Two equal spur gears run in grease in the side of a robot's wrist. The part wanted closes their chamber against water jets and brief immersion.

- Housing face: an oblong rim about two centres 88 mm apart, with 49 mm inner and 60 mm outer radius.
- Eight M5 threads in the rim, 54.5 mm from the nearer centre, at ±30° and ±90° from the outward direction.
- A flat gasket 0.5 mm thick lies between.
- The gears' tip circles are 92 mm. The screw heads on their shafts end 1 mm below the housing's face.
- Grease must be filled and vented through the part, by two M10 plugs with 8 mm of thread.
- It sits on the outside of a moving wrist, so it should be light and free of sharp edges.
- Yearly need: 1,500.

The screw heads leave no room inside, so the cover is a flat plate without ribs. It follows the rim's 60 mm outline.

The plate is 6 mm thick. That gives the M10 plugs four turns of their 1.5 mm pitch, enough for a plug that only seals. It also keeps the plate stiff between screws, which stand up to 88 mm apart on the straight sides.

The two ports lie midway between the gears, 32 mm off the centre line. That is 54 mm from either gear's axis, so a plug's end stays outside the 46 mm tip radius.

The cover is milled from 6061 plate at its finished thickness, so only outline, holes and threads are cut. A 1 mm chamfer breaks the outer edge, and paint protects it.

The part in CadQuery (millimetres):

```python
"""Gear cover."""

import math
import cadquery as cq

CLEARANCE = {3: 3.4, 4: 4.5, 5: 5.5, 6: 6.6, 8: 9, 10: 11, 12: 13.5, 16: 17.5, 20: 22}
MODULE = 2


def polar(r, angle):
    return r * math.cos(math.radians(angle)), r * math.sin(math.radians(angle))


SPUR_TEETH = 44
CROSS_CENTRES = MODULE * SPUR_TEETH
CHEEK_R = 60
CHEEK_SCREWS = [(x + u, v) for x, turned in ((0, 180), (CROSS_CENTRES, 0)) for u, v in (polar(CHEEK_R - 5.5, turned + a) for a in (-90, -30, 30, 90))]
GEAR_COVER_T, GEAR_COVER_EDGE = 6, 1
GEAR_COVER_PLUGS = [(CROSS_CENTRES / 2, k * 32) for k in (1, -1)]  # inlet and outlet

result = (
    cq.Workplane("XY")
    .center(CROSS_CENTRES / 2, 0)
    .slot2D(CROSS_CENTRES + 2 * CHEEK_R, 2 * CHEEK_R)
    .extrude(GEAR_COVER_T)
    .faces(">Z")
    .edges()
    .chamfer(GEAR_COVER_EDGE)
    .faces(">Z")
    .workplane(origin=(0, 0, GEAR_COVER_T))
    .pushPoints(CHEEK_SCREWS)
    .hole(CLEARANCE[5])
    .pushPoints(GEAR_COVER_PLUGS)
    .hole(10)
)
```
